Inside a robot's wrist, a bevel wheel drives this shaft, whose teeth turn the large gear on the tool flange. The datum is the bevel gears' apex, along the shaft.

- Bevel wheel: bore 12 mm, hub ending at 21, 4 mm cross pin at 16.8.
- Rear ball bearing 12 x 28 x 8 mm, at 26.5 to 34.5, pressed on.
- Mating gear: module 1, 85 teeth, 12 mm wide from 42 to 54, its axis 51 mm away.
- Front ball bearing 10 x 19 x 5 mm, at 56 to 61. It is already in its housing when the housing is pushed over the shaft, and nothing can support the shaft from behind.
- Torque 3.2 N m rated, 9.6 N m peak, both ways; about 620 rpm.
- Runs in grease; 400 a year.

The 51 mm centre distance and 85 teeth leave 17 for the pinion. That is so small that teeth and shaft are best made in one piece. At 9.6 N m the teeth carry 9.6 / 0.0085 = 1,130 N, about 310 MPa at their roots by Lewis. They also mesh five times as often as the gear's. So the steel is 16MnCr5, turned, hobbed, case-hardened to 60 HRC and ground on its bearing seats.

The teeth run from 41 to 55 and overlap the gear by 1 mm at each end. Behind them the shaft is 14.4 mm, just under the 14.5 mm root circle, so the hob runs out freely, and the step is the rear bearing's shoulder. A short 12.6 mm collar stops the front bearing.

The front journal is 9.98 mm. It slides into its bearing as the wrist is closed, and retaining compound then fills the play. At the 4 mm pin hole the 12 mm section sees about 40 MPa.

The part in CadQuery (millimetres):

```python
"""J6 pinion shaft."""

import math
import cadquery as cq


def polar(r, angle):
    return r * math.cos(math.radians(angle)), r * math.sin(math.radians(angle))


LEAD = 0.5
SMALL_LEAD = 0.2  # on diameters below 15
SLIP = 0.02  # comes off a pilot's diameter
MODULE, TEETH = 1, 17
BACKLASH = 0.04  # what comes off each wheel's teeth, in modules
WRIST_FACE = 56
REAR_BEARING = (12, 28, 8)
FRONT_BEARING = (10, 19, 5)
REAR_BEARING_X = 26.5
REAR_BEARING_FRONT = REAR_BEARING_X + REAR_BEARING[2]
J6_GEAR_X = 42
J6_GEAR_W = 12
PINION_PIN_D, PINION_PIN_AT = 4, 16.8
PINION_TEETH = (J6_GEAR_X - 1, J6_GEAR_X + J6_GEAR_W + 1)
FRONT_JOURNAL = FRONT_BEARING[0] - SLIP  # slides into its bearing as the wrist is closed
SHAFT_START, SHAFT_END = 8, WRIST_FACE + FRONT_BEARING[2]


def flank():
    """Half of a tooth space of involute teeth, as (radius, angle from the middle of the space)."""
    pitch, pressure = MODULE * TEETH / 2, math.radians(20)
    base, root, tip = pitch * math.cos(pressure), pitch - 1.25 * MODULE, pitch + 1.15 * MODULE

    def involute(r):
        a = math.acos(min(base / r, 1))
        return math.tan(a) - a

    half = (math.pi / 2 + BACKLASH) / TEETH - involute(pitch)
    low = max(base, root + 0.25 * MODULE)
    return [(r, math.degrees(half + involute(r))) for r in (root, low, (low + tip) / 2, tip)]


# The turned blank, as (radius, level)
rear_r = REAR_BEARING[0] / 2
shoulder_r = 14.4 / 2
tip_r = MODULE * (TEETH + 2) / 2
collar_r = 12.6 / 2
front_r = FRONT_JOURNAL / 2
profile = [
    (0, SHAFT_START),
    (rear_r - SMALL_LEAD, SHAFT_START),
    (rear_r, SHAFT_START + SMALL_LEAD),
    (rear_r, REAR_BEARING_FRONT),
    (shoulder_r - SMALL_LEAD, REAR_BEARING_FRONT),
    (shoulder_r, REAR_BEARING_FRONT + SMALL_LEAD),
    (shoulder_r, PINION_TEETH[0]),
    (tip_r - LEAD, PINION_TEETH[0]),
    (tip_r, PINION_TEETH[0] + LEAD),
    (tip_r, PINION_TEETH[1] - LEAD),
    (tip_r - LEAD, PINION_TEETH[1]),
    (collar_r, PINION_TEETH[1]),
    (collar_r, WRIST_FACE - SMALL_LEAD),
    (collar_r - SMALL_LEAD, WRIST_FACE),
    (front_r, WRIST_FACE),
    (front_r, SHAFT_END - SMALL_LEAD),
    (front_r - SMALL_LEAD, SHAFT_END),
    (0, SHAFT_END),
]
shaft = cq.Workplane("XZ").polyline(profile).close().revolve(360, (0, 0), (0, 1))

# Cross pin
pin_hole = (
    cq.Workplane("YZ", origin=(0, 0, PINION_PIN_AT))
    .circle(PINION_PIN_D / 2)
    .extrude(REAR_BEARING[0], both=True)
)
shaft = shaft.cut(pin_hole)

# Tooth spaces
right = [polar(r, -angle) for r, angle in flank()]
left = [polar(r, angle) for r, angle in flank()]
space = (
    cq.Workplane("XY", origin=(0, 0, PINION_TEETH[0]))
    .moveTo(*right[0])
    .lineTo(*right[1])
    .threePointArc(right[2], right[3])
    .lineTo(*left[3])
    .threePointArc(left[2], left[1])
    .lineTo(*left[0])
    .close()
    .extrude(PINION_TEETH[1] - PINION_TEETH[0])
)
for k in range(TEETH):
    shaft = shaft.cut(space.rotate((0, 0, 0), (0, 0, 1), 360 * (k + 0.5) / TEETH))

result = shaft
```
